Ten bolt heads round the end of a robot's arm tube must be covered against fingers and dirt, yet a fitter has to bare them by hand and get a spanner in. From the coupling face along the 82 mm tube, the heads rise 5.5 mm and reach a radius of 52.6 mm, the joint housing behind the face is 114 mm across, and the tube has a groove 81 mm in diameter between 17 and 20 mm, then runs on plain. With one at each end of the tube, 300 a year are wanted.

The cover must stay put in use and slide away without tools. A slit ring of acetal does both: it springs open, and it slides on the tube.

The skirt is 114 mm across at the coupling, flush with the housing, and 108 mm inside, so it clears the bolt heads. Behind them a solid ring with an 82.2 mm bore rides on the tube, and the outside slopes down to it.

A lip of 0.4 mm snaps into the groove. Its face toward the coupling is square. The other face has a 25° ramp, so a push along the tube lifts the lip out. The ring then opens by only 0.3 mm in radius, a strain of about 0.1%. The slit is 0.5 mm wide.

At 300 a year it is turned from black tube and slit. A mould could form the lip between two cores, but the solid ring, up to 15 mm thick, would sink and hold voids as it cools.

CAD program (FreeCAD, mm):

```python
"""Collar. Covers the coupling's bolts. It is slit, so that a hand can push it out of its groove and along the upper tube."""

import math
import FreeCAD as App
import Part
from FreeCAD import Vector

PORT_D = 114
LEAD_IN = 0.5
SLIT = 0.5
UPPER_TUBE = (82, 74)
COLLAR = 29
BARB, BARB_RAMP, BARB_PLAY, BARB_Z = 0.4, 25, 0.2, (17, 20)  # snaps a collar into its groove on the upper tube


def turned(profile):
    """Revolves (radius, z) corners about z."""
    points = [Vector(r, 0, z) for r, z in profile]
    section = Part.Face(Part.makePolygon(points + points[:1]))
    return section.revolve(Vector(0, 0, 0), Vector(0, 0, 1), 360)


def collar_profile():
    outside, bore, (low, high) = PORT_D / 2, UPPER_TUBE[0] / 2 + 0.1, BARB_Z
    ledge = low + BARB_PLAY
    barb = [(bore, high), (bore - BARB, high - BARB / math.tan(math.radians(BARB_RAMP))), (bore - BARB, ledge)]
    lead_in = [(bore + LEAD_IN, COLLAR), (bore, COLLAR - LEAD_IN)]
    return [(outside - 3, 0), (outside, 0), (outside - 1, 19), (bore + 2.5, COLLAR), *lead_in, *barb, (outside - 7, ledge), (outside - 3, ledge - 4)]


collar = turned(collar_profile())
slit = Part.makeBox(PORT_D, SLIT, COLLAR, Vector(-PORT_D, -SLIT / 2, 0))

result = collar.cut(slit)
Part.show(result)
```
